The camera tube of an underwater vehicle is opened for service at one end only, and this closure seals that end against 0.40 MPa. The acrylic tube is 101.6 mm outside. Measured from its end face, the bore tapers from 97.6 mm to a sealing land of 96.4 mm, which runs from 2 to 15 mm deep. No leads pass here. A 4 mm cradle lies against the outer face and holds the closure by one M4 screw through a 4.5 mm hole on the tube's axis; 18 N may act there in any direction. Crews refit it in the field, perhaps on a rocking boat, so it shouldn't need lining up, and they must be able to get it out against the grip of its seals. The workshop needs two a year.

Nothing about this end needs an orientation, so everything that matters is round: the cap is turned, and its only screw hole lies on the axis. It then goes in at any angle.

The plug is 96.2 mm across and 15 mm long, with 0.1 mm of play all round in the land. Two grooves, 91.4 mm at the bottom, hold O-rings of 3 mm cord in a 2.5 mm gap. The second ring is a reserve if grit gets under the first. Both grooves lie within the land when the 101 mm flange meets the tube.

Aluminium 6061 holds a thread that is used at every service. The M4 hole is blind, drilled 12 mm into 17.5 mm, so it can't leak. Pressure hardly matters to such a thick disc: 1.24 × 0.40 × 48² / 17.5² ≈ 4 MPa, or about twice that beside the screw hole.

Two rings grip hard, so two notches under the flange, 1.2 mm high, take a screwdriver's blade.

CAD program (CadQuery, mm):

```python
"""Blank cap. Its outer face is z = 0 and the plug points to -z; the tube's end face lies at z = -2.5."""

import cadquery as cq

TAP_DRILL = {3: 2.5, 4: 3.3, 8: 6.8}
LEAD_IN = 0.5
CAP_FLANGE_D, CAP_FLANGE_T, CAP_PLUG_D, CAP_PLUG_L = 101, 2.5, 96.2, 15
CAP_GROOVE_D = 91.4
CAP_GROOVE_W = 4
CAP_GROOVES = (4, 9.5)
PRY_R, PRY_GAP = 48.6, 1.2  # two notches under the flange take a screwdriver's blade, to lever the cap out
CAP_T = CAP_FLANGE_T + CAP_PLUG_L
CAP_SCREW_TAP = 9
CAP_SCREW_DRILL = 12
BLANK_SCREWS = [(0, 0)]  # on the axis, so that the blank cap may go in at any angle
screws = BLANK_SCREWS

cap = (
    cq.Workplane("XY")
    .circle(CAP_FLANGE_D / 2)
    .extrude(-CAP_FLANGE_T)
    .faces("<Z")
    .workplane()
    .circle(CAP_PLUG_D / 2)
    .extrude(CAP_PLUG_L)
    .faces("<Z or >Z")
    .edges()
    .chamfer(LEAD_IN)
)

for z in CAP_GROOVES:
    groove = (
        cq.Workplane("XY", origin=(0, 0, -CAP_FLANGE_T - z - CAP_GROOVE_W / 2))
        .circle(CAP_FLANGE_D / 2)
        .circle(CAP_GROOVE_D / 2)
        .extrude(CAP_GROOVE_W)
    )
    cap = cap.cut(groove)

notches = (
    cq.Workplane("XY", origin=(0, 0, -CAP_FLANGE_T))
    .pushPoints([(0, PRY_R + CAP_T / 2), (0, -PRY_R - CAP_T / 2)])
    .rect(CAP_FLANGE_D, CAP_T)
    .extrude(PRY_GAP)
)
cap = cap.cut(notches)

cap = (
    cap.faces(">Z")
    .workplane(origin=(0, 0, 0))
    .pushPoints(screws)
    .hole(4, CAP_SCREW_TAP)
    .faces(">Z")
    .workplane(origin=(0, 0, 0))
    .pushPoints(screws)
    .hole(TAP_DRILL[4], CAP_SCREW_DRILL)
)

result = cap
```
